A pipette cartridge needs a front that also clamps its piezo plate by one edge. Measure from the lower left corner of the body's front face, 12 mm wide and 24 high. The plate, 0.5 mm thick, spans x 5.5 to 8, z 0 to 5, with its front 1.8 mm behind that face. A ledge supports it only up to x 6.7; the rest must vibrate freely. Both faces are electrodes at 10 V. A cable 4.5 mm thick lies above in a groove 4.1 deep and must be gripped. M2 threads are at x 2.6, z 4 and 13, tightened to 0.02 N m. A mounting screw M2.5 passes at x 2.6, z 20.5. The glass tip, 8 mm below the plate, breaks at 0.1 N sideways; the clamp must outlast it. 25 a year.

The clamp should press where the ledge is and nowhere else. I mill the cover from acetal, which insulates the electrodes, as a plate 12 x 24 x 2 mm with a jaw on its back. The jaw is 1 mm wide and 4.8 high, lies over the ledge, and reaches 0.04 mm further than the piezo's face, so it bites once the lower screw is tight.

The inner face is relieved by 0.2 mm over the lower 10 mm, except for a heel 1.2 mm wide at the left. The lower screw thus bears only on heel and jaw. It pulls with about 50 N (0.02 N m / 0.2 / 2 mm), of which 50 x 2.0 / 5.6 = 18 N reach the jaw. Against a push from front or back that resists 18 x 2.4 = 43 N mm of tipping. Against one from left or right, friction on the plate's two faces resists about 2 x 0.2 x 18 N x 1.2 mm = 9 N mm. The glass breaks at about 1. Higher up the flat face squeezes the cable by 0.4 mm.

CAD program (CadQuery, mm):

```python
"""Cartridge cover."""

import cadquery as cq

CLEARANCE = {2: 2.4, 2.5: 2.9, 3: 3.4, 4: 4.5, 5: 5.5, 6: 6.6}


class CARTRIDGE:
    x = 448.5
    w = 12
    h = 24
    cover = 2
    groove_d = 4.1
    groove_x = 7.5
    screw_x = 2.6
    screws = (4, 13)
    seat_z = 20.5


PIEZO = (2.5, 0.5, 5)
PIPETTE_D = 1


class PIEZO_CLAMP:
    grip = 1.2
    play = 0.2
    squeeze = 0.04
    heel = 1.2
    slit = 0.2
    slit_l = 10
    slit_r = 1.6


LEAD_X = CARTRIDGE.x + CARTRIDGE.groove_x
TIP_X = LEAD_X + 1
PIEZO_SHOULDER = TIP_X - PIPETTE_D / 2 - PIEZO[0] - CARTRIDGE.x
PIEZO_LEDGE = PIEZO_SHOULDER + PIEZO_CLAMP.grip


def slab(xs, ys, zs):
    """A box between two values on each axis."""
    return cq.Workplane("XY", origin=(min(xs), min(ys), min(zs))).box(
        *(abs(b - a) for a, b in (xs, ys, zs)), centered=False
    )


c, p = CARTRIDGE, PIEZO_CLAMP
jaw = (c.groove_d - PIEZO[1]) / 2 + p.squeeze

# stays open, so the lower screw bears on heel and jaw
slit = slab((p.heel, c.w + p.slit_r), (-p.slit, 0), (-p.slit_r, p.slit_l)).edges("|Y").fillet(p.slit_r)

lid = (
    cq.Workplane("XZ")
    .rect(c.w, c.h, centered=False)
    .extrude(c.cover)
    .cut(slit)
    .union(slab((PIEZO_SHOULDER + p.play, PIEZO_LEDGE), (-p.slit, jaw), (0, PIEZO[2] - p.play)))
)
screw_holes = (
    cq.Workplane("XZ")
    .pushPoints([(c.screw_x, z) for z in c.screws])
    .circle(CLEARANCE[2] / 2)
    .extrude(c.cover)
)
seat_hole = cq.Workplane("XZ").center(c.screw_x, c.seat_z).circle(CLEARANCE[2.5] / 2).extrude(c.cover)

result = lid.cut(screw_holes).cut(seat_hole)
```
